The display and four keys of a laboratory washer form one unit, set into the sloping roof of its housing. This part holds the unit together. Millimetres from its middle, x toward the front, y across.

- It lies on a ledge in a recess 75 x 98.4; the ledge is at least 2 wide.
- A printed foil is glued over its whole face. The foil's raised keys, from x 8 to 19 and y -30 to 30, must flex freely.
- Four keys, 3.5 in diameter, rise 1 above the face at x 14.5, y ±8 and ±24.
- A clear pane, 22 x 69 x 2, lies flush with the face at x -15.
- Two boards hang 10 below the face on M3: the display at x -30.5 and 0.5, y ±37.5; the keys at x 14.5, y ±39.
- Keys are pressed with up to 4 N.
- 1,500 a year; wiped with ethanol.

What is asked for is a flat, stiff backing with openings in the right places. A laser cuts it from 1.5 mm aluminium 5052, 74 x 98 mm, and tumbling breaks the edges that the foil lies on.

The pane's window is 22.4 x 69.4 mm, 0.2 mm clear all round. One slot of 26 x 68 mm serves all four keys and leaves the foil free for 4 mm beyond the raised keys at each end. Its corners have a radius of 8 mm. That leaves 4.5 mm of metal to the nearest display hole, where a sharp corner would leave 1.5.

The six 4.2 mm holes take pressed-in standoffs. The boards are then screwed on from below, and no screw head lies under the foil.

CAD program (build123d, mm):

```python
"""Keypad plate."""

from build123d import *

CUT = Mode.SUBTRACT
PAD_L = 74
PAD_W = 98
PAD_T = 1.5
KEY_SLOT = (26, 68)
LCD_X = -15
PANE = (22, 69)
KEY_X = 14.5
LCD_HOLES = [(LCD_X + x, y) for x in (-15.5, 15.5) for y in (-37.5, 37.5)]
KEY_HOLES = [(KEY_X, -39), (KEY_X, 39)]

with BuildPart() as plate:
    with BuildSketch():
        RectangleRounded(PAD_L, PAD_W, 2)
        with Locations((LCD_X, 0)):
            RectangleRounded(PANE[0] + 0.4, PANE[1] + 0.4, 1, mode=CUT)
        with Locations(*LCD_HOLES, *KEY_HOLES):
            Circle(2.1, mode=CUT)
        with Locations((KEY_X, 0)):
            RectangleRounded(*KEY_SLOT, 8, mode=CUT)
    extrude(amount=-PAD_T)

result = plate.part
```
